- Job: spread the clamping force of four M4 button-head screws over a plastic cover, at the spot where a patient's heel may rest.
- The cover's floor is flat, 3 mm thick, with 5 mm holes. From the middle of the hole pattern, the screws sit at ±13 mm lengthwise and ±19 mm across.
- The flat floor ends 33.6 mm from that middle toward the foot end, and 30.6 mm to each side. Its two corners there are rounded at 17.6 mm. Beyond them the floor curves upward.
- Skin contact, sweat and frequent disinfectant.
- 1,500 a year.

The plate has to lie flat, spread four screw heads and survive disinfectant next to skin. I cut it by laser from 1.5 mm stainless 304, which needs no coating that could wear off, and tumble it to take the edges down.

At 54 × 50 mm it reaches 14 mm past the screws lengthwise and 6 mm across, and stays on the flat floor. The corners have a 14 mm radius: they follow the floor's 17.6 mm rounding and leave no sharp point near the heel.

The holes are 4.5 mm. That locates the plate on its M4 screws, while the cover's 5 mm holes leave the plastic some freedom to shift.

CAD program (build123d, mm):

```python
"""Cover plate."""

from build123d import *

SIDES = (-1, 1)  # near side, far side
PLATE_X, PLATE_L, PLATE_W, PLATE_T, PLATE_PITCH = 186, 54, 50, 1.5, 26
COVER_SCREW_Y = 19
CARRIAGE_L = 44
CARRIAGE_BACK = 75
STROKE = (-12, 480)
BUFFER_L = 4
BAR_FOOT = (305, 75)
CARRIAGE_X = BAR_FOOT[0] - CARRIAGE_BACK
HIP_BLOCK_X = CARRIAGE_X + CARRIAGE_L + STROKE[1] + BUFFER_L
COVER_SCREWS = [(x, s * COVER_SCREW_Y) for x in (PLATE_X - PLATE_PITCH / 2, PLATE_X + PLATE_PITCH / 2, HIP_BLOCK_X + 5) for s in SIDES]  # the first pair has nuts

with BuildPart() as plate:
    with BuildSketch():
        RectangleRounded(PLATE_L, PLATE_W, 14)
        with Locations(*[(x - PLATE_X, y) for x, y in COVER_SCREWS[:4]]):
            Circle(2.25, mode=Mode.SUBTRACT)
    extrude(amount=PLATE_T)

result = plate.part
```
